- Takes the belt drive that turns a welding torch about its own axis, and passes it to a shaft in the robot's wrist.
- Belt: HTD 5M, 9 mm wide, 800 mm long. The driver has 15 teeth, 341 mm away, and guides the belt's inner edge only.
- Datum: the flat face of the bearing carrier around the shaft, outward positive.
- A nose on that carrier, 23.5 mm across, stands out 4.9 mm and does not turn with the shaft.
- Shaft: 8 mm from 5.3 to 11.7 mm, with a shoulder at 5.3 mm and a flat 0.7 mm deep from 5.9 mm on.
- The belt runs from 1 to 10 mm. A cover begins at 14.7 mm.
- With the cover off, tools reach the fitted part's outer face, and its rim from 5 mm on, where the arm's wall ends.
- Peak torque 2.6 N m, both ways, at about 500 rpm. Dry and dusty.
- 400 needed each year.

Belt length and centre distance settle the teeth: 2 × 341 + (15 + 32) × 2.5 ≈ 800 mm, so 32 teeth, 49.8 mm over the tips. At 2.6 N m the belt pulls about 2.6 / 0.0255 ≈ 100 N, which is light work for 6061 aluminium. The blank is turned and the grooves are milled. They end against the outer lip, where a disc cutter cannot run out, so a 3 mm end mill, parallel to the bore, cuts them from the open inner face, 10 mm deep. It fits the 1.56 mm radius at their roots, and leaves the lip's face flat for the belt to run against.

The belt has to run beside the fixed nose, not beyond it. A recess 26 mm across and 4.8 mm deep lets the toothed rim reach over the nose with 1.25 mm to spare all round. That leaves 6.4 mm of 8 mm bore, the full length of the shaft's end.

A lip on the outside stands 2 mm above the teeth. With the driver's inner guide it keeps the belt in place, and the pulley needs no second lip.

An M4 set screw bears on the shaft's flat. It goes in through the bottom of a tooth groove, where a key can reach it from the rim.

CAD program (build123d, mm):

```python
"""Twist pulley. z = 0 is its inner face, 0.5 mm outward of the bearing carrier's face, and z runs outward."""

import math
from build123d import *

UP = (0, 0, 1)
AHEAD = (1, 0, 0)
LEFT = (0, 1, 0)
CLEARANCE = {3: 3.4, 4: 4.5, 5: 5.5, 6: 6.6, 8: 9, 10: 11, 16: 18}


def place(point, way):
    """A place at the point, with its z along the way."""
    return Plane(origin=point, x_dir=LEFT if way[0] else AHEAD, z_dir=way).location


def polar(radius, angle):
    return radius * math.cos(math.radians(angle)), radius * math.sin(math.radians(angle))


BELOW = (Align.CENTER, Align.CENTER, Align.MAX)


def drilled(places, d, depth):
    with Locations(*places):
        Cylinder(d / 2, depth, align=BELOW, mode=Mode.SUBTRACT)


def turned(outside, bore=(), start=0.0, edge=0.4):
    """Half section for a revolve about z. Steps are (diameter, end) or, for a taper, (first diameter, last diameter, end); outer corners are broken by edge."""

    def run(steps):
        points, z = [], start
        for *d, end in steps:
            points += [(d[0] / 2, z), (d[-1] / 2, end)]
            z = end
        return points

    loop = run(outside) + run(bore or [(0, outside[-1][-1])])[::-1]
    loop = [Vector(*p) for p, q in zip(loop, loop[1:] + loop[:1]) if math.dist(p, q) > 1e-6]
    points = []
    for before, here, after in zip(loop[-1:] + loop[:-1], loop, loop[1:] + loop[:1]):
        come, go = here - before, after - here
        square = come.normalized().cross(go.normalized()).Z > 0.95 and here.X > 0
        size = min(edge, 0.45 * come.length, 0.45 * go.length)
        points += [here - come.normalized() * size, here + go.normalized() * size] if square and edge else [here]
    return Plane.XZ * Face(Wire.make_polygon(points))


TWIST_TEETH = (15, 32)
BELT_PITCH = 5
GROOVE_DEEP, GROOVE_ROOT, GROOVE_FLANK, GROOVE_TIP = 2.16, 1.56, 7, 0.48  # the HTD 5M groove: depth, radius, angle of a flank, radius at the tip
PULLEY_FACE = 10
PULLEY_LIP = 1.2


def radial(radius, z, angle=0):
    """A place on the outside of a round piece, looking out."""
    return Rot(0, 0, angle) * place((radius, 0, z), AHEAD)


def pulley_d(teeth):
    """Over the teeth of an HTD 5M pulley."""
    return teeth * BELT_PITCH / math.pi - 1.14


def groove_flank(teeth, off=0.0):
    """One flank of a groove on +x, or the line that runs off from it: root, start and end of the straight, middle and end of the tip's arc."""
    radius, up, out = pulley_d(teeth) / 2, Vector(*polar(1, GROOVE_FLANK)), Vector(*polar(1, GROOVE_FLANK + 90))
    centre = Vector(radius - GROOVE_DEEP + GROOVE_ROOT, 0)
    foot = centre + out * (GROOVE_ROOT + GROOVE_TIP)
    tip = foot + up * (math.sqrt(foot.dot(up) ** 2 - foot.length**2 + (radius + 0.01 - GROOVE_TIP) ** 2) - foot.dot(up))
    ways = -out, (tip.normalized() - out).normalized(), tip.normalized()
    return [centre - Vector(GROOVE_ROOT - off, 0), centre + out * (GROOVE_ROOT - off), *(tip + way * (GROOVE_TIP + off) for way in ways)]


def toothed(teeth, z=0):
    """Cuts a pulley's grooves from z on, over its face width."""
    root, *left = groove_flank(teeth)
    right, mouth = [Vector(p.X, -p.Y) for p in left], Vector(pulley_d(teeth) / 2 + 1, 0)
    edges = [Edge.make_three_point_arc(right[0], root, left[0])]
    for side in (left, right):
        edges += [Edge.make_line(*side[:2]), Edge.make_three_point_arc(*side[1:]), Edge.make_line(side[-1], mouth)]
    groove = Pos(0, 0, z) * Face(Wire(edges))
    extrude([Rot(0, 0, 360 * k / teeth) * groove for k in range(teeth)], PULLEY_FACE, dir=UP, mode=Mode.SUBTRACT)


PULLEY_SET_Z = 7.7
TWIST_RECESS = (26, 4.8)
teeth = TWIST_TEETH[1]
bore = [TWIST_RECESS]

d, end = pulley_d(teeth), PULLEY_FACE + PULLEY_LIP
with BuildPart() as pulley:
    revolve(turned([(d, PULLEY_FACE), (d + 4, end)], [*bore, (8, end)], 0, 0.3), Axis.Z)
    toothed(teeth)
    drilled([radial(d / 2, PULLEY_SET_Z)], 4, d / 2 - 2)
    drilled([radial(d / 2, PULLEY_SET_Z)], CLEARANCE[4], d / 2 - 14)

result = pulley.part
```
